Design the holder for the last lens of a laser engraver's head. It has to come out from below, so that the lens can be replaced.

The datum is the flat underside of the brass core that it screws into, 24 mm across. The core offers an M16 × 1 thread 8 mm deep, and above that a space 15 mm wide up to 10 mm. The lens is plano-convex, 10 mm across and 3 mm thick, with a focal length of 50 mm. The focus should fall about 45 mm below the datum. Two blue beams arrive side by side from above, within a 7 mm circle.

Cooling air flows down round your part and keeps smoke from the glass, through an opening that leaves a 34 mm circle free round the axis. Stay within 30 mm below the datum. Stray light must not be thrown about. Two thousand are needed each year.

Everything here but a slot for a key lies on one axis, so the holder is turned, from 6061 aluminium, and anodised black to swallow stray light.

The lens lies flat side down in a seat 10.1 mm wide and 4 mm deep at the top end, and is glued there. Its flat face is 3 mm above the datum. The focus lies 48 mm below that face, the focal length less 2 mm for the glass, so it falls about 45 mm below the datum, as asked.

The M16 thread ends 7 mm up, 1 mm short of the core's. A relief groove, 14.4 mm in diameter and 2 mm long, lets the shoulder seat fully. Thread, shoulder and lens seat are cut in one chucking, so the lens stands square to the core.

Below the datum a 19 mm collar leaves 7.5 mm all round in the air's opening. It then tapers to a 12 mm nose that ends 12 mm down, which gives the air room. The 8 mm bore passes the 7 mm beams.

The glued lens is changed together with its barrel. Below its 4 mm collar the barrel tapers toward the hand, so fingers slip off, and on a smooth nose a tool would find no grip. The end of the nose therefore has a slot straight across, 2 mm wide and 2 mm deep, milled before the part is anodised. A flat key 12 mm wide turns it from below, and is too wide to enter the bore and touch the lens.

The part in CadQuery (millimetres):

```python
"""Lens barrel."""

import cadquery as cq

THREAD_CHAMFER = 0.7
BARREL_THREAD_D, BARREL_THREAD, BARREL_COLLAR_D, BARREL_COLLAR, BARREL_NOSE_D, BARREL_NOSE, BARREL_BORE = 16, 7, 19, 4, 12, 8, 8
BARREL_RELIEF = (14.4, 2)
LENS_SEAT_D = 10.1
LENS_SEAT = 4
KEY_SLOT = (2, 2)  # width, depth


def turned(profile):
    """The solid of revolution about z through (radius, z)."""
    return cq.Workplane("XZ").polyline(profile).close().revolve(360, (0, 0), (0, 1))


def barrel_profile():
    """z = 0 is the shoulder that seats on the core."""
    thread, relief, seat, tip = BARREL_THREAD_D / 2, BARREL_RELIEF[0] / 2, LENS_SEAT_D / 2, -BARREL_COLLAR - BARREL_NOSE
    return [(BARREL_BORE / 2, tip), (BARREL_NOSE_D / 2, tip), (BARREL_COLLAR_D / 2, -BARREL_COLLAR), (BARREL_COLLAR_D / 2, 0), (relief, 0), (relief, BARREL_RELIEF[1]), (thread, BARREL_RELIEF[1]),
            (thread, BARREL_THREAD - THREAD_CHAMFER), (thread - THREAD_CHAMFER, BARREL_THREAD), (seat, BARREL_THREAD), (seat, BARREL_THREAD - LENS_SEAT), (BARREL_BORE / 2, BARREL_THREAD - LENS_SEAT)]


key_slot = (
    cq.Workplane("XY", origin=(0, 0, -BARREL_COLLAR - BARREL_NOSE))
    .box(BARREL_COLLAR_D, *KEY_SLOT, centered=(True, True, False))
)
barrel = turned(barrel_profile()).cut(key_slot)  # a flat key unscrews the barrel from below

result = barrel
```
